At the foot of an exoskeleton's shank, this part guides a slider that senses the floor, and holds the rod to the wearer's boot. Datum: the ankle axis with the leg loaded; x forward, y up.

- Shank tube: lies on the part's outer face; 7.938 mm dowels at (−14, 102) and (−14, 132).
- Slider: a channel 13 mm wide, open behind, front wall at x = 6, top at y = 85. Two 8 mm screws cross it at (−4.5, 40) and (−4.5, 67). It drops 14 mm when unloaded, and loaded it carries the leg through the screws, with 22 N m sideways at the channel's top.
- Return spring: upright at x = 26, from y = 64 on the slider to a seat at y = 91, with an M8 cable adjuster above.
- Boot rod: an 11 mm square at (−70, 34), pressed in; 480 N acts 70 mm ahead of it and 45 mm inboard of this part's middle plane.
- Keep 10 mm clear round the ankle axis.
- Wet, gritty use; 40 a year.

Everything meets in one plane, so the post is a blade of 7075-T6, skimmed on both faces from 15 mm plate to 12.7 mm, coat included, and milled in three set-ups. Rolled 12.7 mm plate may be half a millimetre out, and the channel has only 0.3 mm to spare. It has 0.15 mm a side in the channel, and hard anodising resists the rubbing.

Two slots 8.1 mm wide give the slider its 14 mm. Their upper ends rest on the screws when the leg is loaded: 480 N over two screws is 2.4 MPa. Beside a slot, 22 N m sideways on 333 mm³ is 66 MPa. The blade stops at y = 17, clear of the ankle.

In front, a lug from y = 91 to 102 seats the spring and is tapped M8 for the adjuster. The dowel holes are reamed to 7.96 mm and, like the boot rod's square, plugged for the anodising: a hard coat of 50 µm would close them by 0.05 mm, to 7.91 mm, and keep the dowels out.

Behind, an arm falls at 45° to the boot rod. The rod twists it with 480 × 0.07 = 34 N m; at 18 mm wide it has 686 mm³, so 49 MPa, and the 45 mm inboard adds some 31 MPa. The square is broached, with about 3.7 mm of metal beyond its corners. A tapped M5 hole at the lug's root takes attachments.

CAD program (CadQuery, mm):

```python
"""Ankle post. Ends the shank: guides the slider, holds the cable's adjuster in front and the boot rod behind."""

import math
import cadquery as cq

BLADE = 12.7  # the post's thickness
LENGTH_PITCH = 15
SHANK = 435
ANKLE_AHEAD = 29
TRIGGER_TRAVEL = 14  # the ankle drops so far when the foot leaves the floor
STRUT_PIN = 8
SHANK_AHEAD = 15
SHANK_HOLES = [48 + k * LENGTH_PITCH for k in range(20)]  # below the knee
POST_BOLTS = SHANK_HOLES[-3::2]
POST_SEAT = 7.96
SLIDER_HALF = 15
SLIDER_WALL = 9
POST_TIP = 17
POST_SCREW = (10, 97)  # takes attachments
GUIDE_SCREWS = [(-4.5, 40), (-4.5, 67)]  # the slider covers their slots over all its travel
GUIDE_SLOT = 8.1
TRIGGER_AHEAD = 26
TRIGGER_LUG = (91, 102)
BOOT_ROD_AT, BOOT_EYE, BOOT_ARM_WIDE = (-70, 34), 12, 18
BOOT_SQUARE = 11


def turned(point, angle):
    """A point in a plane, turned about the origin."""
    c, s = math.cos(math.radians(angle)), math.sin(math.radians(angle))
    return (point[0] * c - point[1] * s, point[0] * s + point[1] * c)


def shifted(point, by, angle=0):
    step = turned(by, angle)
    return (point[0] + step[0], point[1] + step[1])


POST_HOLES = [(SHANK_AHEAD - ANKLE_AHEAD, SHANK - down) for down in POST_BOLTS]


def cornered(*corners):
    """A plate of the post's thickness on a polygon whose corners (x, y, radius) are rounded."""
    plate = cq.Workplane("XY").polyline([(x, y) for x, y, _ in corners]).close().extrude(BLADE / 2, both=True)
    for x, y, radius in corners:
        plate = plate.edges(cq.selectors.NearestToPointSelector((x, y, 0))).fillet(radius)
    return plate


def ankle_post_plate():
    front, lug, (rear, top) = SLIDER_HALF - SLIDER_WALL - 0.5, TRIGGER_AHEAD + 8, shifted(POST_HOLES[0], (-10, 10))
    return cornered((-SLIDER_HALF, POST_TIP, 8), (front, POST_TIP, 8), (front, TRIGGER_LUG[0], 5), (lug, TRIGGER_LUG[0], 2), (lug, TRIGGER_LUG[1], 1),
                    (lug - 17, TRIGGER_LUG[1], 6), (rear + 16, top, 9), (rear, top, 9), *boot_arm(rear, -SLIDER_HALF))


def boot_arm(upper_root, lower_root):
    """The corners of the post's arm, which falls at 45 degrees to the eye of the boot rod."""
    def flank(side, x):
        return x, BOOT_ROD_AT[1] + x - BOOT_ROD_AT[0] + side * BOOT_ARM_WIDE / math.sqrt(2)

    eye = [(*shifted(BOOT_ROD_AT, (-BOOT_EYE, side * BOOT_EYE), 45), BOOT_EYE - 1) for side in (1, -1)]
    return (*flank(1, upper_root), 12), *eye, (*flank(-1, lower_root), 5)


post = (
    ankle_post_plate()
    .faces(">Z").workplane(origin=(0, 0, 0))
    # The guide screws bear on their upper ends in stance.
    .pushPoints([(x, y - TRIGGER_TRAVEL / 2) for x, y in GUIDE_SCREWS])
    .slot2D(TRIGGER_TRAVEL + STRUT_PIN, GUIDE_SLOT, 90)
    .cutThruAll()
    .pushPoints(POST_HOLES).hole(POST_SEAT)
    .pushPoints([POST_SCREW]).hole(5)  # tapped M5
    .pushPoints([BOOT_ROD_AT]).rect(BOOT_SQUARE, BOOT_SQUARE).cutThruAll()
)

trigger_hole = (  # tapped M8
    cq.Workplane("XZ", origin=(TRIGGER_AHEAD, TRIGGER_LUG[1], 0))
    .circle(4)
    .extrude(TRIGGER_LUG[1] - TRIGGER_LUG[0])
)

result = post.cut(trigger_hole)
```
